A loudspeaker stand rests on four pointed M8 × 1.25 studs of hardened stainless steel, screwed through its steel floor plate. They need locking once the stand is level.

Heights from the floor, in the normal setting: the stud's point ends and its thread begins at 11 mm, and the plate's underside is at 29 mm. The owner may screw a stud up to 7 mm further into the plate, which brings the plate that much nearer to the floor. The locking piece must still clear the floor then.

It goes on from below, is tightened and freed by fingers alone, and is in plain view, so it should hide the bare thread and lead the eye to the point. 8,000 a year, for dry rooms.

A long nut, run up against the plate, jams the stud's thread and hides it at the same time. At 18 mm it covers everything from the plate down to the start of the point in the normal setting. With the stud 7 mm up, its lower end is still 4 mm off the floor.

The top 4 mm are a straight band, 13 mm across, which is knurled for the fingers. It sits right under the plate and bears on it with a ring 13 mm outside and 8 inside.

Below the band the body tapers over 14 mm to 9 mm. That leads the eye to the point and still leaves 0.5 mm of wall outside the thread.

I use brass C360: it doesn't gall on the stainless stud and turns quickly at 8,000 a year. Bearing face and thread are cut in one set-up, so they are square to each other. Nickel plating matches the bright stud.

The model, in OpenSCAD:

```openscad
// Lock cone. A tapered nut under the base: it jams the spike's thread and carries the weight from the base to it.
//
// Z = 0 is the nut's lower end, 11 mm above the floor in the normal setting; Z points up.

$fn = 96;

thread = 8;
cone_l = 18;
cone_top_d = 13;
cone_end_d = 9;  // a little wider than the point, to leave a wall round the thread
cone_land = 4;  // a knurled band right under the base

module cone() {
    rotate_extrude()
        polygon([
            [thread / 2, 0],
            [cone_end_d / 2, 0],
            [cone_top_d / 2, cone_l - cone_land],
            [cone_top_d / 2, cone_l],
            [thread / 2, cone_l],
        ]);
}

cone();
```
